Round the exhibit's window we want a broad, pale, raised band. The same ring is what the window rests on.

Work from the window's axis and the bow plate's front face.
- Bow plate: flat behind you, with an 850 mm opening. The nearest bolt heads start 570 mm from the axis.
- In front: a rubber gasket, then the dome's flange, then a metal clamp ring. All end at a 474 mm radius, and the band must show outside them.
- Sixteen steel spacers, 14 mm in diameter, pass through on a 449 mm radius. They carry the screws' force from clamp ring to bow plate.

So the ring feels only the gasket's squeeze and the weight of a 6.5 kg dome. Dry room, brushed by hands. One piece.

Since the spacers take the clamping force, this ring needs bulk and a flat face, not strength. A metal ring a metre across and this thick would be heavy and mostly chips. I rout it from 25 mm MDF, which cuts cleanly all round, stays flat in a dry room and takes paint well.

The bore is 850 mm, level with the opening behind. At the back the ring is 1,010 mm across, so its edge stays 65 mm clear of the bolt heads. The outer edge slopes in by 30° to 981 mm at the front. That leaves a flat strip of over 16 mm outside the clamp ring, then the slope, which catches the light and meets the strip in a blunt 120° corner, hard to chip. The slope's sharp edge, 60°, lies at the back against the bow plate.

The sixteen holes are 14.5 mm, a loose fit for the spacers, with nearly 17 mm of board between them and the bore.

CAD program (FreeCAD, mm):

```python
"""Port seat."""

import math
import FreeCAD as App
import Part
from FreeCAD import Vector

PORT_R = 425
SEAT_R, SEAT_T, SEAT_SLOPE = 505, 25, 30
RING_SCREW_R = 449
RING_SCREWS = 16
RING_SPACER_HOLE = 14.5


def polar(r, angle, x=0, y=0):
    return x + r * math.cos(math.radians(angle)), y + r * math.sin(math.radians(angle))


def circle_of(r, count, start=0, x=0, y=0):
    return [polar(r, start + 360 * k / count, x, y) for k in range(count)]


def tan(angle):
    return math.tan(math.radians(angle))


def holes(d, spots):
    return [Part.makeCylinder(d / 2, SEAT_T + 2, Vector(x, y, -1)) for x, y in spots]


RING_SPOTS = circle_of(RING_SCREW_R, RING_SCREWS)

seat = Part.makeCone(SEAT_R, SEAT_R - SEAT_T * tan(SEAT_SLOPE), SEAT_T)
port = Part.makeCylinder(PORT_R, SEAT_T + 2, Vector(0, 0, -1))

result = seat.cut([port] + holes(RING_SPACER_HOLE, RING_SPOTS))
Part.show(result)
```
